- Keeps two removable drone arms from rattling. It sits between their floors and presses both outward at once.
- Datum: the wing seam, from which the arms slide in, and the chord plane midway between the floors.
- Floors: 15.1 mm apart where they come to rest, 22 mm in from the seam. They end about 25 mm from the seam.
- Seat: the flat side of a plastic web, with a curved wall behind it about 26.6 mm from the seam.
- Room along the chord: 16 mm, from the web to a spar sleeve.
- Push wanted: 10 to 20 N on each floor. Landing loads go into the web, which stops the floors after 0.15 mm.
- The arms go on by hand, many times, in dust and sun.
- 12,000 a year.

A constant outline will do both jobs, spring and lead-in, so the buffer is die-cut from 4 mm EPDM sheet. EPDM stands sun and weather, and a cutting die costs little.

The outline is symmetrical, because it serves both floors. At the back it is 17.9 mm high against a gap of 15.1, so each side is squeezed by 1.4 mm, about 16%. The floors end 25 mm from the seam, so they bear on only 2.5 mm of the 4 mm flat. With a modulus near 5.5 MPa for 70 Shore A, that gives 2.5 x 4 x 0.16 x 5.5 = 9 N. They also squeeze 3.3 mm of the ramp, half as much on average, which adds 3.3 x 4 x 0.08 x 5.5 = 6 N. The push on each floor is about 15 N, within the 10 to 20 N wanted.

Toward the seam the height falls to 12.8 mm over a 6 mm ramp. An arriving floor therefore meets a slope and not an edge. The whole piece is 10 mm long. Its flat side is glued to the web over the middle 8 mm of its height only, which leaves both ends free to shorten. With glue over the full face, each side would give over the 1.5 mm that stands past the web and some 4 mm beside it, not over 9 mm, and the push would rise to about 15 x 9 / 5.5 = 25 N.

CAD program (CadQuery, mm):

```python
"""Front buffer."""

import math
import cadquery as cq

TOP = -1
DRAFT = 0.75
SEAM_LEAD, SEAM_TRAIL = 275, 109  # heights of the edges at the seam
THICKNESS = 0.11
CAMBER = 0.06
REFLEX_AT = 0.7
TRAIL_EDGE = 6
SADDLE_PROUD = 0.8
LIP = 1.6
TONGUE = 2
WEBS = (165.5, 240)
FRONT_BUFFER = (WEBS[1] - 4.9, 4, 26.5, 1.35)
BUFFER_FLAT, BUFFER_L, BUFFER_LEAD_IN, BUFFER_R = 4, 10, 1.2, 0.5


def tan(degrees):
    return math.tan(math.radians(degrees))


def aerofoil(share, chord, side, thickness=THICKNESS, edge=TRAIL_EDGE):
    """Height of the top or the belly over the chord plane, at that share of the chord."""
    half = 5 * thickness * (0.2969 * share ** 0.5 - 0.126 * share - 0.3516 * share ** 2 + 0.2843 * share ** 3 - 0.1036 * share ** 4)  # NACA
    return chord * (half - side * CAMBER * share * (1 - share) * (1 - share / REFLEX_AT)) + share ** 2 * edge / 2


def saddle_height(z):
    return aerofoil((SEAM_LEAD - z) / (SEAM_LEAD - SEAM_TRAIL), SEAM_LEAD - SEAM_TRAIL, TOP) + SADDLE_PROUD


def buffer_outline(z, thickness, back, rise):
    """From the seam, with a ramp for each arm's floor."""
    floor = round(saddle_height(z + thickness / 2) - LIP - 0.2 - TONGUE + (back - BUFFER_FLAT) * tan(DRAFT), 1)
    half = [(back, floor + rise), (back - BUFFER_FLAT, floor + rise), (back - BUFFER_L, floor - BUFFER_LEAD_IN)]
    return [*half, *((x, -y) for x, y in half[::-1])]


buffer = FRONT_BUFFER

result = (
    cq.Workplane("XY")
    .polyline(buffer_outline(*buffer))
    .close()
    .extrude(buffer[1])
    .edges("|Z")
    .fillet(BUFFER_R)
)
```
